To reach the wiring of a motor-driven indexer, the fitter opens the end of its motor enclosure. This part is the lid.

- The enclosure's end is 166 mm deep and 266 mm high outside, with 5 mm radii at the two front corners and nearly square back corners. The lid must not stand out beyond it.
- A foam gasket lies between them, held at 2 mm by spacers 8 mm in diameter at each fixing.
- Datum: the lower back corner of the enclosure's end face. Four M5 tie rods come through at 11.5 and 154.5 mm forward, 16 and 250 mm up, and end 11 mm beyond the face. Each takes a 1 mm toothed washer and a 4.7 mm nut.
- Two M5 tapped holes lie at the same forward distances, 133 mm up.
- Flood coolant and chips outside; no pressure inside.
- 300 are needed yearly.

A flat lid is enough here, because the gasket seals the joint round the edge and the spacers set its squeeze. The holes need sealant of their own, as told below. It is laser cut from S235 sheet, with no bends and no tooling.

The tie rods limit the thickness. They stand 11 mm out of the enclosure, and gasket, washer and nut use 2 + 1 + 4.7 = 7.7 mm. That leaves 3.3 mm for the lid if the nuts are to have their full thread. At 2 mm, the rods still show 1.3 mm beyond the nuts.

The outline is the enclosure's own brought in by 0.5 mm all round, to 165 x 265 mm with 5 mm radii at the front, so that no edge stands out to catch chips or a sleeve. Six 5.5 mm holes pass the rods and screws with 0.25 mm to spare all round, which takes up small errors in the welded enclosure.

That play has two costs. The lid can shift by 0.25 mm, and at the enclosure's full 166 x 266 mm an edge would then stand out by as much; the 0.5 mm is twice that. And coolant can pass between the washers' teeth, then run along the rods and through the spacers to the wiring. So each time the lid is closed, the fitter puts non-setting sealant round all six threads, in the holes and under the washers, nuts and screw heads. It stays soft, so the lid comes off again, but the fitter must have it at hand.

The longest stretch between fixings is 143 mm, along top and bottom. Whether the lid presses the foam evenly there is to be tested with coolant.

The part in CadQuery (millimetres):

```python
"""End plate. The enclosure's lower back corner is at x = 0, y = 7; forward is -x, up is +y, and z = 0 is the gasket's side."""

import cadquery as cq

CLEAR = {3: 3.4, 4: 4.5, 5: 5.5, 6: 6.6, 8: 9}
CASE_DEPTH = 166
CASE_BOTTOM = 7
CASE_TOP = 273
SHEET = 2
BEND_R = 3
SCREW_INSET = 11.5
LID_INSET = 0.5  # twice the lid's play on its rods and screws
CASE_AT = (-CASE_DEPTH / 2, (CASE_TOP + CASE_BOTTOM) / 2)
TIE_RODS = [(y, CASE_AT[1] + v) for y in (-SCREW_INSET, SCREW_INSET - CASE_DEPTH) for v in (-117, 117)]
END_SCREWS = [(y, CASE_AT[1]) for y, _ in TIE_RODS[::2]]
END_HOLES = TIE_RODS + END_SCREWS  # non-setting sealant goes round all six threads at each closing


def case_outline(inset=0, corner=BEND_R + SHEET):
    """The outline of the enclosure's end, in x and y."""
    return (
        cq.Sketch()
        .push([CASE_AT])
        .rect(CASE_DEPTH - 2 * inset, CASE_TOP - CASE_BOTTOM - 2 * inset)
        .reset()
        .vertices("<X")
        .fillet(corner)
        .reset()
        .vertices(">X")
        .fillet(1)
        .reset()
    )


plate = (
    cq.Workplane("XY")
    .placeSketch(case_outline(LID_INSET))
    .extrude(SHEET)
    .faces(">Z")
    .workplane(origin=(0, 0, 0))
    .pushPoints(END_HOLES)
    .hole(CLEAR[5])
)

result = plate
```
